The fixed half of a telescopic robot arm. Positions are from its rear end; it is 441 mm long, and its front end stops the moving half.

- A 40 mm square tube slides inside on plastic pads, nominally 1.9 mm thick and milled to suit each batch of tube, with about 0.1 mm play a side. The pads have 12 mm pegs: one per wall at 430 mm, one more in each side wall at 380 mm.
- A motor 42 mm in diameter reaches in from the rear.
- A collar, made to suit, grips the first 31 mm; M5 screws enter both sides at 9 and 23 mm, 16 mm off centre.
- Wires pass the bottom wall at 40 mm, 8 mm left of centre, in a 12 mm grommet. They are laid before the tube is slid on.
- A bracket with two M3 screws, 17 mm above and below centre, sits on the left wall at 411 mm, a cable clip with one under the tube at 68 mm, 8 mm right of centre.
- Load: 177 N at 730 mm, plus 25 N·m from the arm's weight.

60 a year.

The inside follows from the slide: 40 + 2 × 1.9 + 0.2 = 44 mm, which also clears the 42 mm motor. A 50 by 50 by 3 mm square tube of 6061-T6 has that nominally, so the part is sawn from stock. Its inside can be off by more than the play, so the pads are milled to suit each batch.

Because the wires are already in place, a plain hole would not do. A 12 mm slot runs in from the rear end and lets the tube slide past them; the grommet then sits at its closed end. The slot weakens the bottom wall just ahead of the collar. There the moment is 177 × 0.69 + 25 = 147 N·m, and the stress 147,000 / 6,620 = 22 MPa, so 3 mm is ample.

The wall also takes nearly four turns of the M5 threads. Peg holes go right through it. All holes are made in a jig, and the tube is hard-anodised for the sliding pads.

CAD program (CadQuery, mm):

```python
"""Outer tube. z runs forward from 62 mm behind its rear end; y is up and +x is left."""

import cadquery as cq

UPPER_L = 575
STROKE = 300
GEAR_R = 52
OUTER_TUBE, TUBE_WALL, TUBE_R = 50, 3, 5
MOUNT_FLOOR = 10
NECK_Y = (37, 72)
OUTER_START = GEAR_R + MOUNT_FLOOR
OUTER_END = UPPER_L - NECK_Y[1]
CORD_HOLE = (8, 102)
CORD_SLOT = 12
PAD_L = 22
PEG_D = 12
SIDE_PAD = 120
LUG_END = 96
CARRIER_T = 10
GUARD_END = UPPER_L - LUG_END - 1 - CARRIER_T

SIDE_PADS_Z = (SIDE_PAD + STROKE + PAD_L, OUTER_END - PAD_L / 2)
TUBE_SCREW_D = 5
TUBE_SCREW_AT = [(y, z) for y in (-16, 16) for z in (OUTER_START + 9, OUTER_START + 23)]
CARRIER_SCREW_D = 3
CARRIER_SCREW_AT = [(y, GUARD_END + CARRIER_T / 2) for y in (-17, 17)]
CLIP_SCREW_D = 3
TUBE_CLIP = (-8, 130)


def square_bar(size, r):
    return (
        cq.Workplane("XY", origin=(0, 0, OUTER_START))
        .rect(size, size)
        .extrude(OUTER_END - OUTER_START)
        .edges("|Z")
        .fillet(r)
    )


tube = square_bar(OUTER_TUBE, TUBE_R).cut(square_bar(OUTER_TUBE - 2 * TUBE_WALL, TUBE_R - TUBE_WALL))

# Tube screws, through both side walls
tube = tube.cut(
    cq.Workplane("YZ").pushPoints(TUBE_SCREW_AT).circle(TUBE_SCREW_D / 2).extrude(OUTER_TUBE / 2, both=True)
)

# Cord slot in the lower wall, open at the rear end
tube = tube.cut(
    cq.Workplane("XZ")
    .center(CORD_HOLE[0], (GEAR_R + CORD_HOLE[1]) / 2)
    .slot2D(CORD_HOLE[1] - GEAR_R + CORD_SLOT, CORD_SLOT, 90)
    .extrude(OUTER_TUBE / 2)
)  # it slides on past the laid wires

# Pegs of the pads: two rows in the side walls, one in the upper and lower walls
tube = tube.cut(
    cq.Workplane("YZ")
    .pushPoints([(0, z) for z in SIDE_PADS_Z])
    .circle(PEG_D / 2)
    .extrude(OUTER_TUBE / 2, both=True)
)
tube = tube.cut(
    cq.Workplane("XZ").center(0, OUTER_END - PAD_L / 2).circle(PEG_D / 2).extrude(OUTER_TUBE / 2, both=True)
)

# Threads at their major diameter: carrier screws in the +x wall, clip screw in the lower wall
tube = tube.cut(
    cq.Workplane("YZ").pushPoints(CARRIER_SCREW_AT).circle(CARRIER_SCREW_D / 2).extrude(OUTER_TUBE / 2)
)
tube = tube.cut(cq.Workplane("XZ").center(*TUBE_CLIP).circle(CLIP_SCREW_D / 2).extrude(OUTER_TUBE / 2))

result = tube
```
